Under a quadcopter's 1.5 mm deck, four of these hold the landing gear's leg bars. Take the deck's underside as datum. The bar is 8 mm high and 6 mm wide, runs level, and has its top 17 mm below the datum; a 2.7 mm hole crosses it at half height. The hull's skin lies in between, with its outside at 15.2 mm on the part's axis and room for a 14.5 mm hole. An M4 screw comes down through the deck on the part's axis, and the part must not turn on it. The bar is pressed home by hand, and must stay on even if that hand fastener works loose. A hard landing pushes up with 79 N at each mount, and the bending bar tries to tilt it. Outdoor use; 600 a year.

A fork on a round post lets the bar enter from below and fits through a drilled hole in the skin. At 14 mm diameter the post has 0.25 mm of room all round. It is turned from 7075-T6 bar, because the prongs are short of metal round their holes, and then anodised.

The slot is 6.2 mm wide and leaves prongs 3.9 mm thick. Its floor lies 17 mm below the deck, so the upward load goes straight into the post. Its flat top bears on the deck when the bar tries to tilt it.

Near the tips a 5.1 mm hole crosses both prongs for a cross dowel, which carries a thumb screw that presses the bar against the floor. Higher up, an M2.5 bolt passes one prong and the bar and threads into the other. It clamps the prongs, and holds the bar if the thumb screw loosens.

The top has an M4 thread 9 mm deep. A 2 mm pin, 5 mm off the axis, enters the deck and stops the post from turning.

CAD program (OpenSCAD, mm):

```openscad
// Leg mount. z runs up from the prongs' tips at 0 to the deck's underside at 31.8.

$fn = 96;
eps = 0.01;

PLATE_T = 1.5;
BOW_SECTION = [8, 6];
LEG_MOUNT_D = 14;
LEG_PIN_Y = 5;
LEG_SLOT_W = 6.2;
LEG_SLOT_DEPTH = 14.8;
DOWEL_HOLE = 5.1;
DOWEL_Z = 4;
LEG_MOUNT_OUT = [[13.4, 0], [LEG_MOUNT_D, 0.3], [LEG_MOUNT_D, 31.4], [13.2, 31.8]];
STOP_PIN_L = 8;
PIN_HOLE = 1.98;
PITCH = 0.7;  // M4

BOLT_HOLE = 2.7;
LEG_MOUNT_H = LEG_MOUNT_OUT[3][1];
LEG_SCREW_DEPTH = 9;
FORK_BOLT_Z = LEG_SLOT_DEPTH - BOW_SECTION[0] / 2;
LEG_PIN_DEPTH = STOP_PIN_L - PLATE_T + 0.1;

// A round piece, from diameters and lengths.
module profile(outside)
    rotate_extrude()
        polygon([
            [0, outside[0][1]],
            for (p = outside) [p[0] / 2, p[1]],
            [0, outside[len(outside) - 1][1]]
        ]);

// A hole that runs down from the origin.
module bore(d, depth)
    translate([0, 0, -depth])
        cylinder(d = d, h = depth + eps);

// A blind thread, with the core hole running on for three pitches.
module tapped(d, length, pitch) {
    bore(d, length);
    bore(d - pitch, length + 3 * pitch);
}

// A place on the round whose z points outwards.
module radial(z, angle, r)
    rotate([0, 0, angle])
        translate([r, 0, z])
            rotate([0, 90, 0])
                children();

difference() {
    profile(LEG_MOUNT_OUT);

    translate([-LEG_MOUNT_D, -LEG_SLOT_W / 2, -eps])
        cube([2 * LEG_MOUNT_D, LEG_SLOT_W, LEG_SLOT_DEPTH + eps]);

    radial(DOWEL_Z, 90, LEG_MOUNT_D / 2)
        bore(DOWEL_HOLE, LEG_MOUNT_D + eps);
    radial(FORK_BOLT_Z, 270, LEG_MOUNT_D / 2)
        bore(BOLT_HOLE, LEG_MOUNT_D / 2);
    radial(FORK_BOLT_Z, 90, LEG_MOUNT_D / 2)
        bore(2.5, LEG_MOUNT_D / 2);

    translate([0, LEG_PIN_Y, LEG_MOUNT_H])
        bore(PIN_HOLE, LEG_PIN_DEPTH);
    translate([0, 0, LEG_MOUNT_H])
        tapped(4, LEG_SCREW_DEPTH, PITCH);
}
```
